An optical encoder rides on the rear end of a motor shaft. Its body must not turn with the shaft, yet has to follow the shaft's small wobble and end movement. This part ties the body to the motor's rear shield.

The datum is the shaft axis at the shield's back face.

- Shield: two M3 threads, 29 mm left and right of the axis. A recess 52 mm across and 3 mm deep surrounds the shaft.
- Encoder: body 46 mm across, with two feet 5 mm across, 19.5 mm above and below the axis, tapped M2 from the shield's side. The feet stand 1 mm off the body.
- Room: 79 mm across. The encoder's hub, 15 mm across, turns in the middle.
- Movement along the shaft: up to 0.5 mm.
- The body must be adjustable by 10° each way when fitted, and then stay stiff against turning.
- About 100 °C, 3,000 a year.

Stiff in its own plane and soft across it: that is a thin flat spring. The plate is 0.3 mm hard 301 stainless strip, laser-cut, since 3,000 a year of one flat outline doesn't need a stamping tool.

It is a square frame, 41 mm outside with a 34 mm window, so four arms 3.5 mm wide link the encoder's feet to the shield's screws. Along the shaft the arms bend easily. Against turning they work edgewise, and I estimate 1100 N m a radian, to be tested.

The frame's rounded corners reach 25.5 mm from the axis and so lie just inside the 26 mm radius of the recess, where the arms can flex freely. The recess also takes the heads of the M2 screws. Only the two ears rest on the shield. Their slots are arcs about the shaft, 3.4 mm wide, and allow 12° each way. Pads 6 mm across widen the arms under the encoder's feet.

The part in CadQuery (millimetres):

```python
"""Encoder plate. Keeps the encoder from turning, with 1100 N m a radian; its four arms give 0.5 along the shaft.."""

import math
import cadquery as cq

CLEAR = {2: 2.2, 3: 3.4, 4: 4.5, 5: 5.5, 8: 9}
PLATE_T, PLATE_SCREWS, PLATE_W, PLATE_ARM, PLATE_CORNER, PLATE_EAR, PLATE_PAD = 0.3, 58, 41, 3.5, 8.5, 9, 6
PLATE_TRIM = 12
FOOT_ANGLES = (90, 270)
BOARD_CIRCLE = 39


def polar(radius, angle):
    return radius * math.cos(math.radians(angle)), radius * math.sin(math.radians(angle))


def on_circle(diameter, angles):
    return [polar(diameter / 2, a) for a in angles]


def rounded_square(width, corner):
    return cq.Workplane("XY").rect(width, width).extrude(PLATE_T).edges("|Z").fillet(corner)


def arc_slot(angle, width):
    radius, r = PLATE_SCREWS / 2, width / 2
    start, end = angle - PLATE_TRIM, angle + PLATE_TRIM
    (sx, sy), (ex, ey) = polar(radius, start), polar(radius, end)
    (sdx, sdy), (edx, edy) = polar(r, start - 90), polar(r, end + 90)
    return (
        cq.Workplane("XY")
        .moveTo(*polar(radius + r, start))
        .threePointArc(polar(radius + r, angle), polar(radius + r, end))
        .threePointArc((ex + edx, ey + edy), polar(radius - r, end))
        .threePointArc(polar(radius - r, angle), polar(radius - r, start))
        .threePointArc((sx + sdx, sy + sdy), polar(radius + r, start))
        .close()
        .extrude(PLATE_T)
    )


window = PLATE_W - 2 * PLATE_ARM
feet = on_circle(BOARD_CIRCLE, FOOT_ANGLES)

plate = rounded_square(PLATE_W, PLATE_CORNER).union(
    cq.Workplane("XY").rect(PLATE_SCREWS, PLATE_EAR).extrude(PLATE_T)
)
for a in (0, 180):
    plate = plate.union(arc_slot(a, PLATE_EAR)).cut(arc_slot(a, CLEAR[3]))

plate = (
    plate.cut(rounded_square(window, PLATE_CORNER - PLATE_ARM))
    .union(cq.Workplane("XY").pushPoints(feet).circle(PLATE_PAD / 2).extrude(PLATE_T))
    .cut(cq.Workplane("XY").pushPoints(feet).circle(CLEAR[2] / 2).extrude(PLATE_T))
)

result = plate
```
